Two of these plates a year go into the swinging track arms of a stair-climbing chair. Each is the chassis-side cheek of an arm.

Datum: hub axis; X to the tip, Y across, belt on the −Z side.

- Pivot: bush of 99.92 mm diameter, 6 mm long.
- Eight spacers with M5 ends: X/Y = 127.5/±67.3, 196.6/±56.0, 265.7/±44.8, 334.8/±33.5.
- Jack post: M6 at X = 252, Y = 0.
- Tip carrier: slides ±3 mm along X. Its rib, 13.94 mm wide, stands 2.5 mm into the plate from X = 275 to 335. M6 screws lock it at X = 292 and 316.
- Tip wheel: 100 mm flange in the plate's plane, centred at X = 401, moving with the carrier.
- The jack screw's socket, at X = 235, needs a key from the side.
- Belt runs taper 9.3° toward the tip; stay within 108 mm of the hub axis, measured square to them.
- Load: 576 N across the tip.

The plate guides the carrier, so it needs a milled way as well as an outline. I cut 6 mm 6061-T6 by laser, then mill the bore, the way and the two locking slots in one setting: the slots leave an M6 screw only 0.1 mm of play, and a laser holds no better than that.

The way is 14 mm wide and 2.5 mm deep, which leaves 3.5 mm of plate. It starts at X = 267, so its 5 mm corners stay clear of the rib, and it runs out at the tip. It lies in the belt-side face, which gives the plate its hand. Two slots, 6.1 mm wide, let the locking screws follow the travel.

The edges taper with the belt, at most 101 mm out. A notch of 54 mm radius clears the wheel by at least 4 mm.

Of the three windows, the largest, 46 × 42 mm, admits a ball-ended key to the jack screw. At that window the load gives 576 × 248 / 16,900 = 8 MPa, so the plate can spare the metal. A narrow slit runs in from the tip's end.

The part in CadQuery (millimetres):

```python
"""Mirrored inner plate."""

import math
import cadquery as cq


def sin(degrees):
    return math.sin(math.radians(degrees))


def cos(degrees):
    return math.cos(math.radians(degrees))


def polar(radius, degrees, centre=(0, 0)):
    return (centre[0] + radius * cos(degrees), centre[1] + radius * sin(degrees))


def centre_distance(length, large, small):
    """Between two wheels of these pitch radii, under a belt of this length."""
    distance = length / 2
    for _ in range(40):
        taper = math.asin((large - small) / distance)
        distance = (length - math.pi * (large + small) - 2 * taper * (large - small)) / (2 * math.cos(taper))
    return distance


CLEAR = {3: 3.4, 4: 4.5, 5: 5.5, 6: 6.6, 8: 9, 12: 13}
BELT_PITCH = 12.7
BELT_TEETH = 104
HUB_TEETH, TIP_TEETH = 56, 24
HUB_R, TIP_R = (teeth * BELT_PITCH / (2 * math.pi) for teeth in (HUB_TEETH, TIP_TEETH))
FLIPPER_L = centre_distance(BELT_TEETH * BELT_PITCH, HUB_R, TIP_R)
TAPER = math.degrees(math.asin((HUB_R - TIP_R) / FLIPPER_L))
INNER_PLATE_T = 6
BUSH_D = 100
PLATE_LOWER, PLATE_UPPER, PLATE_TOP, PLATE_BACK_R, PLATE_END, PLATE_HEEL = 101, 96, 86, 92, 360, -25
PLATE_NOTCH_R = 54
PLATE_WINDOWS = [((153, 22), (46, 42)), ((216, -5), (32, 20)), ((224, 38), (20, 13))]
PLATE_SLIT, PLATE_SLIT_W = ((312, -14), (360, -14)), 6
RAIL_LINE = 87
RAIL_MIDDLE = 220
SPACER_PITCH = 70
SPACER_RUN = [RAIL_MIDDLE + SPACER_PITCH * (k - 1.5) for k in range(4)]
CARRIER_BACK = 126
RIB_W = 14
WAY_DEPTH = 2.5
WAY_R = 5
CARRIER_SCREWS, TAKE_UP, LOCK_SLOT_W = (-109, -85), 6, 6.1
JACK_X = 252


def run(along, out, side):
    """A point beside the upper (1) or lower (-1) run of the belt: along it from the hub, and out from the hub's centre."""
    return (along * cos(TAPER) + out * sin(TAPER), side * (out * cos(TAPER) - along * sin(TAPER)))


SPACERS = [run(along, RAIL_LINE, side) for side in (1, -1) for along in SPACER_RUN]
CARRIER_LOCKS = [(FLIPPER_L + x, 0) for x in CARRIER_SCREWS]


def rounded_block(centre, size, height, radius):
    return (
        cq.Workplane("XY")
        .box(*size, height, centered=(True, True, False))
        .edges("|Z")
        .fillet(radius)
        .translate((*centre, 0))
    )


def plate_blank(thickness):
    """A taper that follows the belt, cut flat over the hub and notched round the tip wheel."""
    edge = lambda x, out, side: (x, side * (out - x * sin(TAPER)) / cos(TAPER))
    shoulder = ((PLATE_UPPER - PLATE_TOP * cos(TAPER)) / sin(TAPER), PLATE_TOP)
    crown, haunch = (-math.sqrt(PLATE_BACK_R**2 - PLATE_TOP**2), PLATE_TOP), polar(PLATE_BACK_R, 215)
    (slit_start, slit_y), (slit_end, _) = PLATE_SLIT
    blank = (
        cq.Workplane("XY")
        .moveTo(*haunch)
        .lineTo(*edge(PLATE_HEEL, PLATE_LOWER, -1))
        .lineTo(*edge(PLATE_END, PLATE_LOWER, -1))
        .lineTo(*edge(PLATE_END, PLATE_UPPER, 1))
        .lineTo(*shoulder)
        .lineTo(*crown)
        .threePointArc((-PLATE_BACK_R, 0), haunch)
        .close()
        .extrude(thickness)
        .edges("|Z")
        .edges("<Y")
        .fillet(25)
    )
    blank = (
        blank
        .pushPoints([(FLIPPER_L - TAKE_UP / 2, 0)])
        .circle(PLATE_NOTCH_R)
        .cutBlind(thickness)
        .pushPoints([((slit_start + slit_end) / 2, slit_y)])
        .slot2D(slit_end - slit_start, PLATE_SLIT_W)
        .cutBlind(thickness)
        .pushPoints(CARRIER_LOCKS)
        .slot2D(TAKE_UP + LOCK_SLOT_W, LOCK_SLOT_W)
        .cutBlind(thickness)
    )
    for centre, size in PLATE_WINDOWS:
        blank = blank.cut(rounded_block(centre, size, thickness, 2))
    return blank


def carrier_way():
    """Open to the notch round the tip wheel."""
    start, end = FLIPPER_L - CARRIER_BACK - TAKE_UP / 2 - WAY_R, PLATE_END
    return rounded_block(((start + end) / 2, 0), (end - start, RIB_W), WAY_DEPTH, WAY_R)


result = (
    plate_blank(INNER_PLATE_T)
    .pushPoints([(0, 0)])
    .circle(BUSH_D / 2)
    .cutBlind(INNER_PLATE_T)
    .pushPoints(SPACERS)
    .circle(CLEAR[5] / 2)
    .cutBlind(INNER_PLATE_T)
    .pushPoints([(JACK_X, 0)])
    .circle(CLEAR[6] / 2)
    .cutBlind(INNER_PLATE_T)
    .cut(carrier_way())
)
```
